Design the closure for the rear end of a ram's hollow section, 400 a year. The section is mild steel, 100 × 180 mm with a 10 mm wall and 20 mm outer corner radii; its end is sawn square.

The closure keeps wood dust out of the tube. It is also the face that meets a rubber buffer when the ram runs back too far. The buffer is 40 mm across, and its centre lies on the section's upright centre line, 10 mm off the middle of the 180 mm side. The ram arrives at creep speed, and the drive can then press with 2 kN on each tube. The end of the tube is never opened again.

Since the end stays shut for life, a welded plate is the simplest answer. It is laser-cut from 6 mm S235, like the tube it joins.

It measures 96 × 176 mm with 18 mm corners, so 2 mm of the tube's end shows all round. The weld lies on that step and doesn't stand out past the ram's sides.

The thickness follows from the buffer. Across the 80 mm opening, an 80 mm wide strip held at both ends sees 2000 × 80/8 = 20 N m. Divided by 80 × 6²/6 = 480 mm³, that gives 42 MPa. The buffer lands wholly on plain plate, so the cap needs no holes and can't be fitted the wrong way up.

The model, in CadQuery:

```python
"""Ram cap, drawn in its place on the ram: the tube's sawn end is at y = 2079 with the cap behind it, and the middle of the 180 mm side is at z = 310."""

import cadquery as cq

GRIND = 0.5  # ground off other faces of the ram after welding; the cap isn't ground
CROSS_Y = (115 - GRIND, 135 - GRIND)
RAM_W = 100
RAM_H = (220, 400)
RAM_Y = (CROSS_Y[1], 2079)
RAM_WALL = 10
RAM_PLATE = 6


def make_ram_cap():
    return (
        cq.Workplane("XZ", origin=(0, RAM_Y[1], (RAM_H[0] + RAM_H[1]) / 2))
        .rect(RAM_W - 2 * 2, RAM_H[1] - RAM_H[0] - 2 * 2)
        .extrude(-RAM_PLATE)
        .edges("|Y")
        .fillet(2 * RAM_WALL - 2)
    )


result = make_ram_cap()
```
